An open trough under an EDM machine's tank catches returning dielectric oil, and each of its two ends must be closed oil-tight. Measured from the outside of its floor, the trough is 92 mm high. It is 125 mm wide outside, made of 1.9 mm steel sheet, with lower corners bent to an outside radius of about 4 mm. A deck plate lies directly on the rim, so nothing may stand above it. Inside, a moving spout comes within 12 mm of the end of the trough. Mineral oil stands up to 62 mm deep. We need 100 a year.

The load is tiny: 850 x 9.81 x 0.062² / 2 x 0.121 = 2 N of oil pressure. A flat plate is enough, with no ribs or flanges.

I laser-cut it from the trough's own 1.9 mm gauge, in DC01, so both sides of the weld heat alike. It measures 125 x 92 mm, the full outside section, and butts against the trough's end instead of fitting inside. The width then needs no close fit, the seam can be reached from outside, and the spout keeps its 12 mm.

The lower corners stay square. They stand slightly proud of the trough's bends and leave a small ledge for the weld. The top edge is level with the rim, under the deck. Powder coating follows welding, so that it covers the seam.

The part in OpenSCAD (millimetres):

```openscad
// Gutter end. Its y and z are the machine's; x starts at the plate's own face, as it serves
// both ends of the trough. z counts from the shop floor, so the outside
// of the trough's floor lies at z = 476 and its rim at z = 568. The trough's sides are at y = 800 and 925.

$fn = 96;

SKIN = 1.9;  // sheet of the trough and its ends, 14 gauge
APRON_TOP = 568;
BED_TOP = 470;
GUTTER_Y = [800, 925];
GUTTER_Z = [BED_TOP + 6, APRON_TOP];

function extent(span) = span[1] - span[0];

module block(x, y, z) {
    translate([x[0], y[0], z[0]])
        cube([extent(x), extent(y), extent(z)]);
}

block([0, SKIN], GUTTER_Y, GUTTER_Z);
```
